Behind the hot chamber of a small oven is a space 20 mm deep, between the chamber's rear wall and a steel jacket. Fill it with insulation. In a long hold the wall is about 220 K hotter than the jacket, and flux fumes may seep in.

The space is 365.6 mm wide between two shields. It reaches from the floor insulation's top, which is the height datum, to the roof insulation 140.8 mm above. The chamber's side insulation ends level with the rear wall and should be covered.

Two ducts cross the space, both centred 59 mm up. On the left, 85 mm from the middle, is a rectangular one, 120 wide and 110 high; small moving ears stand out from its sides by 2 mm and mustn't be touched. On the right, also 85 mm out, is a round pipe of 99 mm. Both are already welded to the wall when the insulation goes on from behind. Each of our 2,000 ovens a year takes one piece.

One slab of ceramic fibre board, 365.6 x 140.8 x 20 mm, fills the space and covers the ends of the side insulation. The board stands the heat and is stiff enough to stay up by itself. A router cuts it without tooling. About 0.029 m² is left after the openings, so at 0.07 W/mK it loses 0.07 x 0.029 x 220 / 0.02 = 22 W.

Both openings go straight through, so the slab slides on over the ducts from behind. The pipe gets a 100 mm hole, 0.5 mm clear all round. The rectangular duct gets an opening 127 mm wide, which leaves 1.5 mm beside the moving ears, and 1 mm above the duct.

Fibre board breaks easily in thin strips. Under the rectangular duct only about 3 mm would remain, so that opening runs out through the lower edge. Under the pipe the strip would thin to 9 mm. There I cut a gap 33 mm wide, and the board left on each side is nearly 12 mm high at its end.

CAD program (build123d, mm):

```python
"""Back insulation. The floor insulation's top lies at z = 49, and the chamber's rear wall at y = 277."""

from build123d import *

LINER_T = 0.8
LINER_X, LINER_BACK = 162.8, 277  # outer faces
LINER_FLOOR, LINER_TOP = 49, 189  # the floor's outer face and the roof's inner face
FIBRE = 20
JACKET_X, JACKET_Y = LINER_X + FIBRE, LINER_BACK + FIBRE
ROOF_Z = LINER_TOP + LINER_T
AIR_Z, DUCT_X, SPIGOT_X = 108, -85, 85  # cold air enters through the rectangular duct; hot air leaves through the pipe
DUCT_W = 120
DUCT_H = 110
FLAP_EAR = (3.5, 2)
SPIGOT_D = 99


def front_plane(y):
    """Sketches read as (x, z); a positive extrusion goes to the front."""
    return Plane.XZ.offset(-y)


def span(u0, u1, v0, v1, mode=Mode.ADD):
    """A rectangle by its edges, in the sketch being built."""
    with Locations(((u0 + u1) / 2, (v0 + v1) / 2)):
        Rectangle(abs(u1 - u0), abs(v1 - v0), mode=mode)


with BuildPart() as slab:
    with BuildSketch(front_plane(JACKET_Y)):
        span(-JACKET_X, JACKET_X, LINER_FLOOR, ROOF_Z)
        with Locations((SPIGOT_X, AIR_Z)):
            Circle(SPIGOT_D / 2 + 0.5, mode=Mode.SUBTRACT)
        span(SPIGOT_X - SPIGOT_D / 6, SPIGOT_X + SPIGOT_D / 6, LINER_FLOOR, AIR_Z, Mode.SUBTRACT)  # no thin web under the spigot
        with Locations((DUCT_X, LINER_FLOOR)):  # it clears the flaps' ears
            RectangleRounded(DUCT_W + 2 * FLAP_EAR[0], DUCT_H + 2 * (AIR_Z - LINER_FLOOR + 1), 6, mode=Mode.SUBTRACT)
    extrude(amount=FIBRE)

result = slab.part
```
